- Long wall of a sealed, oil-filled transformer tank. A finned cooling wall covers its opening.
- Heights are from the transformer's foot, lengths from the tank's middle. The outer face is 240 mm from the middle.
- The tank floor's top is at 57.15 mm.
- The end walls butt on the inner face; their outer faces are at 590 mm each way.
- The fin wall lies on the outside, 1109 mm wide, from 150 to 930 mm. The mouths of its upright fins cover 1057 mm by 166 to 914 mm.
- Two steel rings fit round the tank: a belt at 940 to 952.7 mm and a rim at 1156 to 1168.7 mm.
- A 5 mm gasket on the rim must be squeezed to 4 mm by the lid, and no further.
- Oil stands up to the lid, with up to 0.3 bar above it.
- 240 a year, used outdoors under a roof.

This wall is mostly a frame round an opening, yet it must take the pressure that the fins collect. It is laser cut from 7.94 mm S235 plate, 1180 x 1115.6, and painted after welding.

The window is 1079 x 756 mm. It clears every fin mouth and leaves the fin wall a lap of 15 mm at the sides and 12 mm above and below.

The fins run upright, so they pass their load to the bands below and above. At 0.3 bar the lower edge gets 0.03 x 780 / 2 = 11.7 N/mm, 93 mm above the floor. With the pressure on the band itself, that bends the plate with 1215 N mm per mm, or 116 MPa at the floor. The oil's own head adds to this, and S235 leaves room for it. The belt backs the upper band.

The top edge ends at 1172.7 mm, 4 mm above the rim. The lid therefore lands on steel when the gasket has given a fifth.

The part in FreeCAD (millimetres):

```python
"""Tank side. Its outer face lies on y = 0 and the oil is toward -y; x counts from the tank's middle, z from the transformer's foot."""

import FreeCAD as App
import Part
from FreeCAD import Vector

BAR_T = 6.35
THICK_T = 7.94
PAD_T = 12.7
SKID_H = 50.8
TANK_L = 1180
TANK_TOP = 1156
GASKET_T = 4
TANK_FOOT, LID_Z = SKID_H + BAR_T, TANK_TOP + PAD_T + GASKET_T + THICK_T
TANK_WALL_T = THICK_T
FIN_T = 1.21
FIN_GAP = 7
FIN_PITCH = 50
FIN_Z = 150
FIN_H = 780
FIN_END = 25
SIDE_FINS = (22, 220)


def fin_wall_width(count):
    return 2 * FIN_END + (count - 1) * FIN_PITCH + FIN_GAP + 2 * FIN_T


width = TANK_L
fins = SIDE_FINS

wall = Part.makeBox(width, TANK_WALL_T, LID_Z - THICK_T - TANK_FOOT, Vector(-width / 2, -TANK_WALL_T, TANK_FOOT))

# Window behind the fins, with rounded corners
window_w = fin_wall_width(fins[0]) - 30
window_h = FIN_H - 24
window = Part.makeBox(
    window_w, TANK_WALL_T + 2, window_h,
    Vector(-window_w / 2, -TANK_WALL_T - 1, FIN_Z + (FIN_H - window_h) / 2),
)
corners = [e for e in window.Edges if e.BoundBox.YLength > TANK_WALL_T]
window = window.makeFillet(5, corners)

result = wall.cut(window)
Part.show(result)
```
